Under a floor robot, a frame over the main brush needs a guard that the owner can take off by hand. From the floor below the brush's axis (x forward, y left, z up, mm): the frame's foot is at z 7.5, x -25 to 25, y -94.5 to 77. It has catches at z 18 on its front and rear faces, at y -52 and 42; from there they slope up and inward at 45 degrees, so that they let go when the guard is pulled. The brush, 40 across with its axis at z 20, has blades from y -84 to 68, which must reach the floor. Its bearing block, at y -90 to -95, drops out unless held up at z 7.5. Ahead, the robot's underside starts at x 38, z 10.8, with two tongues reaching back to x 29.5 at y -67.5 to -58 and 14 to 23.5. Frame and guard must ride up over 8 mm sills. The robot is made 50,000 times a year.

A 2 mm ABS plate lies under the frame, 5.5 mm above the floor. Its mouth is 34 x 158 mm. At the plate's upper face the brush is 31 mm wide, so it clears by more than 1 mm on each side. The plate's end runs under the bearing block and keeps it in.

A flat front edge would butt against a sill. Ahead of the frame the guard therefore climbs at 30 degrees, and its underside reaches 11.8 mm, above the robot's own at 10.8. Two notches leave room for the tongues.

Four hooks, 9 mm wide and 11 mm long, snap onto the catches. Beside their windows they are 1.2 mm thick. They bend about 0.6 mm on the way, a strain of 1.5 x 1.2 x 0.6 / 11² = 0.9 %, which ABS stands repeatedly. When the owner pulls the guard down, the barbs slide along the catches' slopes and spread the hooks again. Windows in the plate let the tool reach their barbs, so no slide is needed.

The model, in FreeCAD:

```python
"""Roller guard. Snaps under the frame and traps the roller's bearing block. Its ramp lifts the frame over sills and rug edges."""

import math
import FreeCAD as App
import Part
from FreeCAD import Vector

THIN = 2  # the guard's plate
DRAFT = 0.6
FAR = 250  # beyond the robot
HOOK_W, HOOK_L, HOOK_T, HOOK_BARB = 9, 11, 1.35, 0.7
BELLY = 13
ROLLER_Y = -8
ROLLER_L = 160
FRAME_FOOT = 7.5
FRAME_ENDS = (-94.5, 77)
FRAME_HALF = 25
FRAME_ARMS = (-62, 18)
GUARD_HOOKS = (-52, 42)
MOUTH_HALF = 17
RAMP_X, RAMP_END_Y, RAMP_ANGLE = (26, 37), 70, 30  # the guard's front rises above the robot's underside


def polar(r, angle, centre=(0, 0)):
    return centre[0] + r * math.cos(math.radians(angle)), centre[1] + r * math.sin(math.radians(angle))


def lean(height):
    """How far the draft moves a wall over this height."""
    return height * math.tan(math.radians(DRAFT))


def plate(x0, x1, y0, y1, z0, z1):
    return Part.makeBox(x1 - x0, y1 - y0, z1 - z0, Vector(x0, y0, z0))


def upright(shape):
    """The straight edges parallel to z."""
    return [e for e in shape.Edges if e.BoundBox.ZLength > 1 and e.BoundBox.XLength < 0.01 and e.BoundBox.YLength < 0.01]


def block(x0, x1, y0, y1, z0, z1):
    """A rectangle extruded from z0 to z1; it narrows on the way by the draft."""
    wires = []
    for z, d in ((z0, 0), (z1, lean(z1 - z0))):
        corners = [(x0 + d, y0 + d), (x1 - d, y0 + d), (x1 - d, y1 - d), (x0 + d, y1 - d)]
        wires.append(Part.makePolygon([Vector(x, y, z) for x, y in corners + corners[:1]]))
    return Part.makeLoft(wires, True, True)


def across(points, y0, y1):
    """Extrudes a polygon of x and z from y0 to y1."""
    outline = Part.makePolygon([Vector(x, y0, z) for x, z in [*points, points[0]]])
    return Part.Face(outline).extrude(Vector(0, y1 - y0, 0))


def hook_window(z0, z1):
    """Lets the mould's steel reach a hook's barb through the plate."""
    taper = lean(z1 - z0 + THIN)
    return block(-HOOK_BARB - 0.9, 0.05 + taper, -HOOK_W / 2 - 0.3, HOOK_W / 2 + 0.3, z0 - THIN, z1)


def hooks(body, places, z0, z1):
    """Snap hooks that rise from a plate at z0 and catch at z1. Each place is the foot of a hook's inner face, with x pointing away from what it catches."""
    side = [(-HOOK_BARB, z0), (HOOK_T, z0), (HOOK_T - 0.2, z1 + 2), (0.3, z1 + 2), (-HOOK_BARB, z1 + 0.4)]
    flanks = block(-3, 3, -HOOK_W / 2, HOOK_W / 2, z0, z1 + 2)
    hook = across(side, -HOOK_W, HOOK_W).common(flanks)
    window = hook_window(z0, z1)
    for place in places:
        body = body.fuse(hook.transformed(place.toMatrix()))
        body = body.cut(window.transformed(place.toMatrix()))
    return body


def cover_tongues():
    """From where to where, across the robot, the two tongues of its underside reach."""
    return [sorted((y - s * 4, y + s * 5.5)) for y, s in zip(FRAME_ARMS, (-1, 1))]


GUARD_SNAPS = [
    App.Placement(Vector(0, y, 0), App.Rotation(Vector(0, 0, 1), turn))
    * App.Placement(Vector(FRAME_HALF + 0.1, 0, 0), App.Rotation())
    for y in GUARD_HOOKS for turn in (0, 180)
], FRAME_FOOT, FRAME_FOOT + HOOK_L


def ramp_top():
    heel = FRAME_HALF + 1.6
    return [(heel, FRAME_FOOT), (RAMP_X[1], FRAME_FOOT + (RAMP_X[1] - heel) * math.tan(math.radians(RAMP_ANGLE)))]


(y0, y1), (x0, x1), foot, front = FRAME_ENDS, RAMP_X, FRAME_FOOT - THIN, FRAME_HALF + 1.6
guard = plate(-front, front, y0 - 2, y1 - 0.5, foot, FRAME_FOOT)
guard = guard.makeFillet(2, [e for e in upright(guard) if e.CenterOfMass.x < 0])
ramp = across([(x1, foot), (front, foot), *ramp_top()], y0 - 2, RAMP_END_Y)
guard = guard.fuse(ramp).removeSplitter()
guard = guard.cut(across([(x0, foot), (FAR, foot), polar(x1, RAMP_ANGLE, (x0, foot))], -FAR, FAR))
for near, far in cover_tongues():
    guard = guard.cut(plate(front + 1.4, FAR, near - 0.8, far + 0.8, foot, BELLY + 1))
mouth = plate(-MOUTH_HALF, MOUTH_HALF, ROLLER_Y - ROLLER_L / 2 + 1, ROLLER_Y + ROLLER_L / 2 - 1, foot, FRAME_FOOT)
guard = guard.cut(mouth.makeFillet(2, upright(mouth)))
guard = hooks(guard, *GUARD_SNAPS)

result = guard.removeSplitter()
Part.show(result)
```
